Two temperature sensors pass through the floor of a water bath's tank, and each needs a watertight passage: 2,000 a year. A sensor is a 6 mm bulb, 80 mm long, on a 1.8 mm capillary. The bulb has to go through at assembly; afterwards only the capillary is sealed.

From the floor's wet face downward: the floor is 1 mm thick, with a 12.4 mm hole. A fibre washer, 12 × 17 mm and 1.25 mm thick when tight, seals on the wet face. Below the floor a 6 mm thick M12 × 1 nut holds the passage.

The capillary's seal is a soft packing, 8 mm across and 2.5 mm thick when pressed, between two steel discs of 8.3 × 2 mm. A cap with an M12 × 1 thread drives the lower disc. The cap is 12.5 mm deep inside and stops with its floor 1 mm below the passage's end. Water at 50 °C stands above.

This is a hollow bolt, turned from 17 mm hexagon bar in 304, then tumbled and passivated. The hexagon becomes the head without milling, and it presses on the fibre washer.

The bore is 6.5 mm, so the bulb passes with 0.5 mm to spare. At the dry end it opens to a chamber of 8.5 × 5.5 mm. The step between them carries the inner disc. Disc and pressed packing fill 4.5 mm, which leaves 1 mm to guide the outer disc. Between chamber and thread root about 1.1 mm of wall remains.

The length under the head is 23 mm: washer 1.25, floor 1, nut 6 and cap 11.5, with 3.25 mm free between nut and cap so that each can be turned on its own. One M12 × 1 thread serves both.

The model, in OpenSCAD:

```openscad
// Gland; z = 0 is the underside of its head, 1.25 mm above the floor's wet face, and the dry end points to -Z.

$fn = 96;

GLAND_D = 12;
GLAND_PITCH = 1;
GLAND_AF = 17;
GLAND_HEAD = 4;
GLAND_L = 23;
GLAND_BORE = 6.5;
CHAMBER_D = 8.5;
CHAMBER_L = 5.5;

eps = 0.01;

// Hexagon on z = 0 with its corners chamfered at both ends.
module hexagon(across, height) {
    r = across * 0.6;
    c = across * 0.1 + 0.1;
    intersection() {
        rotate_extrude()
            polygon([[0, 0], [r - c, 0], [r, c], [r, height - c], [r - c, height], [0, height]]);
        cylinder(d = across / cos(30), h = height, $fn = 6);
    }
}

// Round shank from z = -length up into the head, chamfered at its dry end.
module shank(d, length, c) {
    rotate_extrude()
        polygon([[0, -length], [d / 2 - c, -length], [d / 2, c - length], [d / 2, eps], [0, eps]]);
}

// Hollow bolt through the tank floor; the bulb passes through its bore, and its dry end is a stuffing box
difference() {
    union() {
        shank(GLAND_D, GLAND_L, 0.7 * GLAND_PITCH);
        hexagon(GLAND_AF, GLAND_HEAD);
    }
    translate([0, 0, -GLAND_L - eps]) {
        cylinder(d = GLAND_BORE, h = GLAND_L + GLAND_HEAD + 2 * eps);
        cylinder(d = CHAMBER_D, h = CHAMBER_L + eps);
    }
}
```
